Needed: the cloth for the left side of a nodding toy dog's neck, 100,000 a year. It shuts off the mechanism and the filling from fingers.

Datum: centre of the head's lower rim; z along the neck toward the head, y toward the nape, in mm.
- Head seam at z 0: an oval 33 in half width and half length.
- Body seam at z −21: an oval about 30 in half width and half length, its middle 11 toward the throat.
- Throat cloth joins at y −20.
- A leash of 6.5 diameter comes out at the middle of the nape. Small strips close the gap above and below it.
- The head nods 6 to 7° each way, 1.6 times a second, about an axis at y 4, z 17. The cloth must not hold it back.
- It should match the short-pile coat.

Nodding decides the shape. The nape's edge of the head lies 28 mm behind the nod axis, so it rises and falls by about 28 × sin 6.7° = 3.3 mm. Cloth pulled straight between the two seams would stop it.

I therefore draw the neck in to a waist, 25 mm in half width at 10 mm below the head. Along the nape the cloth then runs about 32 mm where the straight way is 25, and the difference is free for the nod.

The front edge needs more than the waist. There the head's edge lies 24 mm ahead of the nod axis and rises by 24 × sin 6.7° = 2.8 mm, but with the waist alone the cloth would run 22.8 mm where the straight way is 21.2, which frees only 1.6. So I press a tuck 3 mm deep into this edge, 5 mm below the head, running out to nothing over the next 10 mm toward the nape. It makes the edge about 3 mm longer and so frees over 4. The throat cloth needs the same tuck along the common seam, or it would hold the nod back by itself. That is asked of its designer.

The material is the coat's plush, 1 mm thick without its pile. It is stretched over a former that has the waist and the tuck, and trimmed 5 mm outside the seams. Seams taken inside the seam lines would leave the nape 22 of its 32 mm, less than the straight way. The panel is drawn as it is cut, with the 5 mm standing straight out from each edge; sewing turns them inside. The cloths sewn to it need 5 mm of their own, which is asked of their designers. Beside the leash the 5 mm are turned under. The finished edge at the nape stops 3.35 mm from the middle, just clear of the leash's 3.25 mm radius. So the leash comes out between panels and no hole has to be cut and hemmed.

CAD program (CadQuery, mm):

```python
"""Neck panel left. The leash comes out between it and the right one."""

import math
import cadquery as cq
from cadquery import Vector

PLUSH = 1  # thickness of the short-pile cloth; the pile itself is left off
NECK_ROWS = [(-24, 0, -10.6, 31.6, 32, 2.25), (-17, 0, -12, 28.8, 26.8, 2.3), (-10, 0, -9.2, 25.2, 24.7, 2.8), (-5, 0, -5, 27.3, 28.4, 2.4),
             (0, 0, -0.6, 33.4, 33, 2), (3, 0, 0.5, 36, 35.5, 2)]
THROAT_TUCK = [((0, -33.5, -4.8), (9, -32, -4.8), 5.5, 3.2),  # the throat cloth's slack for the nod; this panel ends short of it
               ((20.5, -26.5, -4.8), (26, -16, -4.8), 3.2, 3)]  # slack along the seam between the two
NAPE_DEPTH = 21
THROAT_SEAM = -20
LEASH_D = 6.5
SEAM_ALLOWANCE = 5  # outside every seam line; sewing turns it inside


def turned(count):
    return [2 * math.pi * k / count for k in range(count)]


def eased(rows):
    """The smooth curve through the rows, as a function of the share of its length."""
    steps = [math.dist(a[:5], b[:5]) for a, b in zip(rows, rows[1:])]
    rates = [[(v - u) / h for u, v in zip(a, b)] for a, b, h in zip(rows, rows[1:], steps)]
    slopes = [*rates, rates[-1]]
    for _ in range(12):
        for k in range(1, len(steps)):
            h, g = steps[k - 1], steps[k]
            slopes[k] = [(3 * (g * p + h * q) - g * m - h * n) / (2 * (h + g))
                         for p, q, m, n in zip(rates[k - 1], rates[k], slopes[k - 1], slopes[k + 1])]

    def row(share):
        s, k = share * sum(steps), 0
        while k < len(steps) - 1 and s > steps[k]:
            s, k = s - steps[k], k + 1
        t, h = s / steps[k], steps[k]
        return [(1 + 2 * t) * (1 - t) ** 2 * a + t * (1 - t) ** 2 * h * p + t * t * (3 - 2 * t) * b + t * t * (t - 1) * h * q
                for a, b, p, q in zip(rows[k], rows[k + 1], slopes[k], slopes[k + 1])]

    return row


def hoop(ring, flat=False):
    """A closed curve through a ring of points; one that ends a form is laid flat."""
    if flat:
        middle = sum(ring, Vector()) * (1 / len(ring))
        normal = sum(((a - middle).cross(b - middle) for a, b in zip(ring, ring[1:] + ring[:1])), Vector()).normalized()
        ring = [p - normal * (p - middle).dot(normal) for p in ring]
    edge = cq.Edge.makeSpline(ring, periodic=True, parameters=list(range(len(ring) + 1)))
    return cq.Wire.assembleEdges([edge])


def form(rows, inset=0, folds=(), levels=26, around=32):
    """The sculpted form through rows, or what lies inset inside it. Folds are pressed into both flanks."""
    row = eased(rows)
    grid = []
    for z, x, y, a, b, n in (row(k / (levels - 1)) for k in range(levels)):
        reach = [(t, (abs(math.cos(t)) ** n + abs(math.sin(t)) ** n) ** (-1 / n)) for t in turned(around)]
        grid.append([Vector(x + a * r * math.cos(t), y + b * r * math.sin(t), z) for t, r in reach])

    def normal(i, j):
        return (grid[i][(j + 1) % around] - grid[i][j - 1]).cross(grid[min(i + 1, levels - 1)][j] - grid[max(i - 1, 0)][j]).normalized()

    def pressed(point):
        point, total = Vector(abs(point.x), point.y, point.z), 0
        for a, b, depth, width in folds:
            a, run = Vector(a), Vector(b) - Vector(a)
            total += depth * math.exp(-((point - a - run * min(max((point - a).dot(run) / run.dot(run), 0), 1)).Length / width) ** 2)
        return total

    for depth in (pressed, lambda point: inset):
        grid = [[p - normal(i, j) * depth(p) for j, p in enumerate(ring)] for i, ring in enumerate(grid)]
    return cq.Workplane(obj=cq.Solid.makeLoft([hoop(ring, i in (0, levels - 1)) for i, ring in enumerate(grid)]))


def slab(low, high):
    return cq.Workplane().box(*(Vector(high) - Vector(low)).toTuple(), centered=False).translate(low)


def neck_form(inset):
    return form(NECK_ROWS, inset, THROAT_TUCK, levels=30, around=32)


outer = neck_form(0)
inner = neck_form(PLUSH)
trim = slab((LEASH_D / 2 + 0.1, THROAT_SEAM, -NAPE_DEPTH), (60, 60, 0))

cloth = outer.intersect(trim).cut(inner)

# The trimmed edges are the only plane faces; each grows straight out by the allowance
allowances = [cq.Solid.extrudeLinear(edge, edge.normalAt() * SEAM_ALLOWANCE) for edge in cloth.faces("%PLANE").vals()]

result = cloth.union(cq.Workplane().newObject(allowances))
```
